A desktop robot moves its forearm and keeps its tool level through parallel linkages. This rod is used at two places in them, so 40 are needed a year.

- It joins two parallel pivots 135 mm apart. That distance must match the arm's own pivots, or the linkage binds.
- Each pivot has a flanged ball bearing, 11 mm outside, 5 mm wide, with a flange 12.5 mm across and 1 mm thick. Both flanges lie on the same side of the rod.
- The bearings must keep their running play when fitted.
- Worst load: 200 N along the rod, push or pull.
- The rod swings through the arm's whole range, indoors, and its weight counts against the arm's payload.

A push of 200 N on a slender rod makes buckling the first check. I choose 3.04 mm 6061-T6, 8.5 mm wide. Over 135 mm it buckles at about 740 N, 3.7 times the load, and it stays light.

The ends swell to 16 mm eyes, which carry the 12.5 mm flanges and leave 2.5 mm of metal round each bearing. There the stress is 200 / 15.2 mm² = 13 MPa. R10 curves blend the eyes into the shank.

The outline is laser cut. A laser edge is too rough for a bearing seat, so both seats are reamed afterwards in one jig, which also fixes the 135 mm between them. They are 10.99 mm, only 0.01 mm tight, so the bearings keep their play. The tolerances of reamed hole and bearing can use up that 0.01 mm, so each bearing is also set with retaining compound. Each seat has a 0.3 mm lead-in, both on the same face, so both bearings go in from one side.

The model, in OpenSCAD:

```openscad
// Short rod. Drive rod and rear level rod.

$fn = 96;

UPPER_LENGTH = 135;
PLATE = 3.04;
LEAD_IN = 0.3;
PIN_D = 5;
F685 = [PIN_D, 11, 12.5];
SEAT_PRESS = 0.01;
SMALL_SEAT = F685[1] - SEAT_PRESS;
ROD_EYE = 8;
ROD_WIDTH = 8.5;
eps = 0.01;

// Direction of the straight run from wheel a to wheel b.
function heading(a, b) =
    atan2(b.y - a.y, b.x - a.x) + asin((a[2] - b[2]) / norm([b.x - a.x, b.y - a.y]));

// Angle turned around a wheel: anticlockwise for a positive radius, clockwise for a negative one.
function turn(from, to, r) = sign(r) * ((sign(r) * (to - from) + 720) % 360);

// The face inside a belt laid anticlockwise round wheels [x, y, radius]; a negative radius presses in from outside.
module belt(wheels) {
    n = len(wheels);
    polygon([
        for (i = [0 : n - 1])
            let (
                w = wheels[i],
                start = heading(wheels[(i + n - 1) % n], w),
                sweep = turn(start, heading(w, wheels[(i + 1) % n]), w[2]),
                steps = ceil($fn * abs(sweep) / 360)
            )
            for (k = [0 : steps])
                let (a = start + sweep * k / steps)
                [w.x + w[2] * sin(a), w.y - w[2] * cos(a)]
    ]);
}

module seat(d) {
    translate([0, 0, -PLATE - eps])
        cylinder(h = PLATE, d = d);
    translate([0, 0, -LEAD_IN])
        cylinder(h = LEAD_IN + eps, r1 = d / 2, r2 = d / 2 + LEAD_IN + eps);
}

length = UPPER_LENGTH;

neck = ROD_WIDTH / 2 + 10;

difference() {
    linear_extrude(PLATE)
        belt([
            [0, 0, ROD_EYE],
            [14, -neck, -10],
            [length - 14, -neck, -10],
            [length, 0, ROD_EYE],
            [length - 14, neck, -10],
            [14, neck, -10]
        ]);
    for (x = [0, length])
        translate([x, 0, PLATE])
            seat(SMALL_SEAT);
}
```
